Connects a blown-fuse lamp's resistor to the far cap of a fuse link; under 1 mA flows.

Datum: the carrier's pivot, y forward, z along the link; x from the middle.

- The cap's front surface lies at y 1.9, from z −26.3 to −10.3. The link slides in from +z and out again, so the part must let it pass both ways.
- Press the cap with 0.3 N or more.
- A slot in the carrier gives it room. Its front edge runs through (y, z) 3.5, −17.5; 3.6, 0.5; and 5, 11.6. Above z 5.7 a wall shields it from the link; the wall's face runs from 3.3, 5.7 to 3.8, 11.6.
- Fixing: a flat socket at z 10.7, open to the left, 0.25 mm high, y 6.5 to 10.5, x 2.1 to 6. No screws.
- The resistor's 0.6 mm lead is soldered on beside the socket.
- 150,000 a year.

It must spring, conduct a little and take solder, which suits tinned phosphor bronze. Stamping from 0.25 mm strip gives the leaf and its fixing in one piece.

The leaf is 3.5 mm wide. From its root at y 4.35, z 10.7 it runs 24 mm down to the cap, behind the shielding wall and then out through the slot. This long, slanted run lets an incoming link push it aside gently. The last 2.5 mm turn away from the link, so that the cap doesn't catch on the way out.

Formed about 3.8 mm past its fitted line, the tip presses with 3EIδ/L³ = 0.4 N.

At the root the strip turns forward and carries a 4 mm wide tag to the side. A tooth of 0.25 mm on each edge bites into the socket. The flat beside the tag takes the resistor's lead.

The part in build123d (millimetres):

```python
"""Long contact leaf."""

from build123d import *

CAP_D = 22.2
AXIS_Y = -9.2
WEB_X = 6
LEAF, LEAF_BEND, LEAF_WIDTH = 0.25, 0.5, 3.5
TAG_Y, TAG_END, TAG_TOOTH = (6.5, 10.5), WEB_X - 0.2, 0.25
LEAF_Y = AXIS_Y + (CAP_D + LEAF) / 2 - 0.05
LONG_LEAF, SHORT_LEAF = [[(TAG_Y[1] + 1, root[1]), root, (LEAF_Y, touch), (LEAF_Y + 1, touch - 2.5)]
                         for root, touch in (((4.35, 10.7), -13.5), ((3.6, 32.7), 24.2))]
TAG_EDGE = [(LEAF_WIDTH / 2, 0), (TAG_END - 2.4, 0), (TAG_END - 1.8, TAG_TOOTH), (TAG_END - 0.8, 0), (TAG_END, 0)]
TAG = [(x, TAG_Y[1] + tooth) for x, tooth in TAG_EDGE] + [(x, TAG_Y[0] - tooth) for x, tooth in reversed(TAG_EDGE)]


def outline(*points):
    with BuildSketch() as sketch:
        with BuildLine():
            Polyline(*points, close=True)
        make_face()
    return sketch.sketch


def bent_strip(plane, line, width, thickness, radius):
    with BuildPart() as strip:
        with BuildSketch(plane):
            with BuildLine():
                FilletPolyline(*line, radius=radius + thickness / 2)
            trace(line_width=thickness)
        extrude(amount=width / 2, both=True)
    return strip.part


line = LONG_LEAF

with BuildPart() as leaf:
    add(bent_strip(Plane.YZ, line, LEAF_WIDTH, LEAF, LEAF_BEND))
    with BuildSketch(Plane.XY.offset(line[0][1])):  # tag, whose teeth bite into its socket
        add(outline(*TAG))
    extrude(amount=LEAF / 2, both=True)

result = leaf.part
```
